A small floating cutter parts each terminal from its strip by moving down along the face of an anvil. This part guides the cutter from the front and sides and stops its rise. Datum: ram axis x = y = 0, rear positive; tool seat z = 0.

It stands on a base at z 6, in a pocket 30.2 mm wide whose front is y −34. The anvil's face is y −10. Two M4 screws pass from the front at x ±10, z 17. The cutter is 11.92 wide and lies between y −18.98 and −10.02; at its foot a toe reaches forward to y −22, z 9 to 13 when up. A spring lifts it with 11 to 17 N, and it drops by up to 3 mm, taking the strip's carrier, whose underside is at z 33, down with it. Shearing takes about 150 N. 600 a year.

Guiding decides here: if the cutter can lean away from the anvil, it tears instead of shearing. So I make a solid block of O1, milled, hardened and ground at the back, with the channel wire-cut afterwards. It is 12 mm wide, with its front wall at y −19, which leaves 0.02 mm before the cutter. Small reliefs of 1 mm clear its corners.

A wider pocket below takes the toe. Its roof at z 13 is the cutter's upper stop, and its edges are rounded, because sharp ones could crack in hardening. The block's top is at z 30, 3 mm under the strip, so the carrier can go down with the cutter; its shoulders slope away to the sides. It is 24 mm deep, from the pocket's front to the anvil, and 30 wide. The thinnest places are the 1.25 mm between the channel's corner reliefs and the screw holes.

The model, in FreeCAD:

```python
"""Cutter housing."""

import math

import FreeCAD as App
import Part
from FreeCAD import Vector

ROOT = 0.5  # radius in the inside corners of a piece that is quenched
CLEAR = {3: 3.4, 4: 4.5, 5: 5.5, 6: 6.6, 8: 9, 10: 11}
BASE_T = 6
BODY_FRONT = -34
STRIP_Z = 33
INSULATION_Y = (-10, -7)
ANVIL_HALF = 15
ANVIL_SCREWS = [(-10, 17), (10, 17)]
CUTTER_HALF = 6
CUTTER_FRONT = -19
CUTTER_ROOM = 3
CUTTER_TOE = (3, 4)
CORNER_RELIEF = 1
TOE_ROOF = BASE_T + CUTTER_ROOM + CUTTER_TOE[1]


def mirrored(half):
    """A whole outline from its right half."""
    return [*half, *[(-p[0], *p[1:]) for p in reversed(half) if p[0]]]


def toe_pocket():
    """Room for the cutter's toe"""
    half = CUTTER_HALF + ROOT
    back = CUTTER_FRONT - CUTTER_TOE[0] - 2.5
    pocket = Part.makeBox(2 * half, -back, TOE_ROOF - BASE_T, Vector(-half, back, BASE_T))
    corners = [e for e in pocket.Edges
               if e.BoundBox.ZLength > 1 and abs(e.CenterOfMass.y - back) < 0.01]
    pocket = pocket.makeFillet(2.5, corners)
    roof = [e for e in pocket.Edges if abs(e.CenterOfMass.z - TOE_ROOF) < 0.01]
    return pocket.makeFillet(ROOT, roof)


def cutter_channel(top):
    """Its corners are relieved"""
    x, y, r = CUTTER_HALF, CUTTER_FRONT, CORNER_RELIEF / 2
    d = r * math.sqrt(0.5)
    left_top, left = Vector(-x, 0, BASE_T), Vector(-x, y + r, BASE_T)
    front_left, front_right = Vector(-x + r, y, BASE_T), Vector(x - r, y, BASE_T)
    right, right_top = Vector(x, y + r, BASE_T), Vector(x, 0, BASE_T)
    wire = Part.Wire([
        Part.LineSegment(left_top, left).toShape(),
        Part.Arc(left, Vector(-x - d, y - d, BASE_T), front_left).toShape(),
        Part.LineSegment(front_left, front_right).toShape(),
        Part.Arc(front_right, Vector(x + d, y - d, BASE_T), right).toShape(),
        Part.LineSegment(right, right_top).toShape(),
        Part.LineSegment(right_top, left_top).toShape(),
    ])
    return Part.Face(wire).extrude(Vector(0, 0, top - BASE_T))


span, top = (BODY_FRONT, INSULATION_Y[0]), STRIP_Z - CUTTER_ROOM
length = span[1] - span[0]

corners = mirrored([(ANVIL_HALF, BASE_T), (ANVIL_HALF, top - 6), (CUTTER_HALF + 2, top)])
points = [Vector(x, span[0], z) for x, z in corners]
housing = Part.Face(Part.makePolygon(points + points[:1])).extrude(Vector(0, length, 0))
housing = housing.cut(cutter_channel(top))
housing = housing.cut(toe_pocket())
for x, z in ANVIL_SCREWS:
    housing = housing.cut(Part.makeCylinder(CLEAR[4] / 2, length, Vector(x, span[0], z), Vector(0, 1, 0)))

result = housing.removeSplitter()
Part.show(result)
```
